- Carries a pair of cameras on a tilt axis and leads their cables through its middle.
- Datum: the shaft's middle; positions along it, positive toward the gear.
- Two ball bearings, 20 mm bore, at −35 to −28 and 28 to 35. The shaft must draw out of them for service.
- Gear: 20 mm bore, 15 mm long, against the inner side of the positive bearing. Its M4 set screw is 10 mm from the gear's inner end.
- A yoke's arms bear on both ends, at ±38, each with four M3 screws on a 14 mm circle.
- Two leads of 2.8 mm arrive across the shaft, enter it between −25 and −5, and leave at the negative end.
- A cable guide, 35.6 × 17 mm, lies flat over that entry, 8 mm off the axis and centred at −8. Its M3 screw is at 5.5.
- Torque: 1.2 N m rated, 2 N m peak.
- Indoors; 100 a year.

Bearings, gear and yoke must share one axis, so the shaft is turned from bar, and its flats and window are milled afterwards. Stainless 303 cuts cleanly and needs no coating on the bearing seats.

The journals are 19.97 mm, a slip fit in the 20 mm bearings. Between them the shaft is 22 mm. One shoulder meets the negative bearing, and the other holds the gear with 0.2 mm of end play.

An 8 mm bore passes both leads side by side. It leaves about 1.5 mm of metal inside and outside each M3 thread in the ends. A flat 36 mm long, 8 mm off the axis, seats the cable guide and keeps it from turning. A 7 × 20 mm window in it opens into the bore. A second flat, 0.8 mm deep, takes the gear's set screw.

The window cuts the tube open, yet 2 N m still gives only about 3 MPa there.

The part in build123d (millimetres):

```python
"""Tilt shaft. Its negative end stands on z = 0, so the brief's datum, the shaft's middle, is at z = 38; the gear is toward +z."""

import math
from build123d import *

UP, DOWN, FRONT, REAR, LEFT, RIGHT = (Vector(v) for v in ((0, 0, 1), (0, 0, -1), (0, -1, 0), (0, 1, 0), (1, 0, 0), (-1, 0, 0)))
HANGING = (Align.CENTER, Align.CENTER, Align.MAX)
PITCH = {3: 0.5, 4: 0.7, 5: 0.8, 6: 1, 8: 1.25, 12: 1.75}
LEAD_IN = 0.4
AXIS_BEARING = (20, 32, 7)  # 6804
JOURNAL_D = AXIS_BEARING[0] - 0.03
END_PLAY = 0.2
CABLE_SEAT = (-26, 10)
CABLE_SEAT_R = 8
CABLE_GUIDE_SCREW = (5.5, 0)
GEAR_SET_Z = 10
SHAFT_FLAT = 0.8
YOKE_HALF = 38
YOKE_CIRCLE = 14
TILT_SHAFT = ([(JOURNAL_D, 10), (22, 41 - END_PLAY), (JOURNAL_D, 25 + END_PLAY)], [(8, 2 * YOKE_HALF)])


def polar(r, angle):
    return r * math.cos(math.radians(angle)), r * math.sin(math.radians(angle))


def circle_of(d, count=4, start=45, centre=(0, 0)):
    return [(centre[0] + x, centre[1] + y) for x, y in (polar(d / 2, start + 360 * k / count) for k in range(count))]


def seat(point, way):
    """A place on a face, with z pointing out of it: where a hole starts and a screw's head bears."""
    way = Vector(way).normalized()
    across = LEFT if abs(way.X) < 0.9 else REAR
    return Plane(Vector(point), x_dir=across - way * across.dot(way), z_dir=way).location


def seats(points, level, way=UP):
    """Seats on a face square to an axis; the points give the other two coordinates."""
    k = max(range(3), key=lambda i: abs(tuple(way)[i]))
    return [seat((*p[:k], level, *p[k:]), way) for p in points]


def both_ends(points, length):
    """Seats on both ends of a piece that stands on z = 0."""
    return seats(points, 0, DOWN) + seats(points, length)


def drill(places, d, depth):
    with Locations(*places):
        Cylinder(d / 2, depth, align=HANGING, mode=Mode.SUBTRACT)


def tap(places, m, depth):
    """A blind thread, with the tap drill three pitches deeper."""
    drill(places, m, depth)
    drill(places, round(m - PITCH[m], 1), depth + 3 * PITCH[m])


def oblong(size, radius, centre=(0, 0)):
    with BuildSketch() as outline:
        with Locations(centre):
            RectangleRounded(size[0], size[1], radius)
    return outline.face()


def steps(rows, inside=False):
    """One side of a turned piece as (radius, z), with a lead-in on every outer edge."""
    points, z, out = [], 0, -1 if inside else 1
    for k, (d, length) in enumerate(rows):
        r = d / 2
        free = [not 0 <= n < len(rows) or out * (d - rows[n][0]) > 0 for n in (k - 1, k + 1)]
        points += [(r - out * LEAD_IN, z), (r, z + LEAD_IN)] if free[0] else [(r, z)]
        z += length
        points += [(r, z - LEAD_IN), (r - out * LEAD_IN, z)] if free[1] else [(r, z)]
    return points


def turned(outside, inside):
    """The half section of a turned piece, to revolve about z."""
    with BuildSketch(Plane.XZ) as section:
        Polygon(*steps(outside), *reversed(steps(inside, True)), align=None)
    return section.sketch


FLAT_X = AXIS_BEARING[0] / 2 - SHAFT_FLAT
FLAT_W = 6


def shaft_flat(z):
    """The seat of a gear's set screw, on the +x side of a shaft."""
    with Locations((FLAT_X, 0, z)):
        Box(2, 12, FLAT_W, align=(Align.MIN, Align.CENTER, Align.CENTER), mode=Mode.SUBTRACT)


TILT_GEAR_Z, TILT_BORE = TILT_SHAFT[0][0][1] + TILT_SHAFT[0][1][1], TILT_SHAFT[1][0][0]
TILT_FLAT_Z, YOKE_THREADS = TILT_GEAR_Z + GEAR_SET_Z, (both_ends(circle_of(YOKE_CIRCLE), 2 * YOKE_HALF), 3, 7)
CABLE_SEAT_Z, CABLE_SEAT_W = YOKE_HALF + sum(CABLE_SEAT) / 2, CABLE_SEAT[1] - CABLE_SEAT[0]
CABLE_GUIDE_THREAD = ([seat((CABLE_SEAT_R, 0, YOKE_HALF + CABLE_GUIDE_SCREW[0]), LEFT)], 3, CABLE_SEAT_R - TILT_BORE / 2 + 0.5)


def shaft_window():
    """Where the camera leads enter the tilt shaft's bore, under their guide."""
    return Plane.YZ * oblong((7, 20), 3.4, (0, 23))


with BuildPart() as shaft:
    revolve(turned(*TILT_SHAFT), Axis.Z)
    shaft_flat(TILT_FLAT_Z)
    tap(*YOKE_THREADS)
    with Locations((CABLE_SEAT_R, 0, CABLE_SEAT_Z)):
        Box(5, 24, CABLE_SEAT_W, align=(Align.MIN, Align.CENTER, Align.CENTER), mode=Mode.SUBTRACT)
    extrude(shaft_window(), 13, dir=LEFT, mode=Mode.SUBTRACT)
    drill(*CABLE_GUIDE_THREAD)

result = shaft.part
```
